Beside a moving rail carriage, a flat cable band arrives from below, rolls over and must be held, and its plugs need a floor. In plan, x runs outward from the rail and y back from the carriage's centre. A support arm offers a top face from x -19 to 15 and y 86 to 116 mm, with M4 threads at x -3, y 96 and 109. The carriage fills x up to 56 and y up to 86 mm, and stands higher than the arm. The band, 41 mm wide, is centred on x 107. A clamp with M3 screws at x 82 and 132, y -57 and -17, grips it behind y -34; ahead of that it must bend down freely. A plug box covers x 2 to 135, y 86 to 157, and some leads drop through its floor. Six M3 screws come down through the box's walls: at x 6, y 89.75 and 153.25; x 61.5, y 89.75; x 131, y 153.25; x 131.25, y 90 and 145.5. Two plug sockets are held from below by M3 screws at x 99.05 and 114.95, y 87. Two M4 earth screws stand at x 9, y 143 and x -5, y 144. Allow 20 N at the clamp. One per machine, 50 yearly.

The carriage stands in the direct way from arm to band, so the plate is an L that goes round it, 22 mm clear at the side. Behind the carriage its edge lies at y 86.5, 0.5 mm clear of the carriage's face: at y 86 the two would touch, and countersunk screws leave no play to set the plate. The box's front wall stands on this edge and meets the same face at y 86, so its designer is asked to take 0.5 mm off the wall's front. I cut the outline by laser from 7.94 mm 6061, then drill and tap it. That thickness gives the box screws and earth screws full threads without nuts.

A slot 43 mm wide is open from the front edge to y -34, so the band can bend down at its full radius. An 82 x 30 mm window lets the leads drop.

The window leaves 40.5 mm of width near the arm. There, 20 N at the clamp bends it with 20 x 67 = 1,340 N mm, about 3 MPa. The load also twists the plate, so stiffness matters more than strength. The inner corner has a 7 mm radius, and the arm screws are countersunk, flush with the top beside the box.

The part in OpenSCAD (millimetres):

```openscad
// Cable plate.

$fn = 96;

M3_HOLE = 3.4;
M4 = 4;
M4_HOLE = 4.5;
RAIL_X = 450;
BLOCK_L = 48;
BLOCK_Y = 62;
ARM_Y = BLOCK_Y + BLOCK_L / 2;
CARRIAGE_GAP = 0.5;  // from the carriage's rear face to the plate's edge, as countersunk screws leave no play
PLATE_T = 7.94;
BAND_X = 557;
LANE = 5.3;
CLAMP_W = 56;
CLAMP_IN = 44;
CLAMP_SCREW = 25;
MOVING_CLAMP_L = 56;
MOVING_CLAMP_ROWS = [-20, 20];
MOVING_CLAMP_Y = -37;
GRIP_Y = MOVING_CLAMP_Y + 3;  // the moving clamp grips behind this line; before it the plate is open, and the band bends down freely
BAND_PLUGS = [[0, 3], [4, 5]];  // the band's two plugs, motor and encoder, with the first and last of the band's lanes that each takes
BAND_SOCKET_Y = 76;
BAND_SOCKET_SCREW = 11;
CABLE_ARM_SCREWS = [[-3, 96], [-3, 109]];
BOX_X = [2, 135];
BOX_Y = [ARM_Y, 157];
BOX_WALL = 7.5;
BOX_SCREW_IN = 4;
SHORT_WALL = BOX_Y[1] - BOX_Y[0] - BOX_WALL;
PLATE_EARTH = [9, 143];
PLATE_BOND = [-5, 144];
eps = 0.01;

BOX_SCREWS = [
    for (x = [BOX_X[0] + BOX_SCREW_IN, BOX_X[1] - BOX_SCREW_IN]) [x, BOX_Y[1] - BOX_WALL / 2],
    for (u = [BOX_SCREW_IN, SHORT_WALL - BOX_SCREW_IN]) [BOX_X[0] + u, BOX_Y[0] + BOX_WALL / 2],
    for (u = [BOX_SCREW_IN, SHORT_WALL - BOX_SCREW_IN]) [BOX_X[1] - BOX_WALL / 2, BOX_Y[0] + u]
];

CABLE_PLATE_WINDOW = [[40, 122], [100, 130]];  // a motor's and an encoder's leads drop here
MOVING_CLAMP_SCREWS = [
    for (s = [-1, 1], along = MOVING_CLAMP_ROWS)
        [BAND_X - RAIL_X + s * CLAMP_SCREW, MOVING_CLAMP_Y + along]
];
BAND_SOCKET_SCREWS = [
    for (lanes = BAND_PLUGS)
        [BAND_X - RAIL_X + ((lanes[0] + lanes[1]) / 2 - 3) * LANE, BAND_SOCKET_Y + BAND_SOCKET_SCREW]
];

inner = BAND_X - RAIL_X - CLAMP_W / 2 - 1;
front = MOVING_CLAMP_Y - MOVING_CLAMP_L / 2;
left = BOX_X[0] - 14;
right = BOX_X[1] + 1;
edge = ARM_Y + CARRIAGE_GAP;

function about(size, middle = 0) = [middle - size / 2, middle + size / 2];

// A rectangle between two limits on each axis, with corners of radius r.
module window(x, y, r) {
    offset(r = r) offset(delta = -r)
        translate([x[0], y[0]]) square([x[1] - x[0], y[1] - y[0]]);
}

module holes(places, d) {
    for (p = places) translate(p) circle(d = d);
}

module countersunk(m, hole_d, depth) {
    hole = hole_d / 2;
    head = 1.12 * m;  // ISO 10642
    rotate_extrude()
        polygon([[0, eps], [head + eps, eps], [hole, hole - head], [hole, -depth - eps], [0, -depth - eps]]);
}

module outline() {
    offset(r = -7) offset(delta = 7)
        polygon([[inner, front], [right, front], [right, BOX_Y[1]], [left, BOX_Y[1]], [left, edge], [inner, edge]]);
}

difference() {
    linear_extrude(PLATE_T) difference() {
        outline();
        window(CABLE_PLATE_WINDOW[0], CABLE_PLATE_WINDOW[1], 7);
        window(about(CLAMP_IN - 1, BAND_X - RAIL_X), [front - 10, GRIP_Y], 1);
        holes(BOX_SCREWS, 3);
        holes([PLATE_EARTH, PLATE_BOND], 4);
        holes(concat(MOVING_CLAMP_SCREWS, BAND_SOCKET_SCREWS), M3_HOLE);
    }
    for (p = CABLE_ARM_SCREWS)
        translate([p[0], p[1], PLATE_T]) countersunk(M4, M4_HOLE, PLATE_T);
}
```
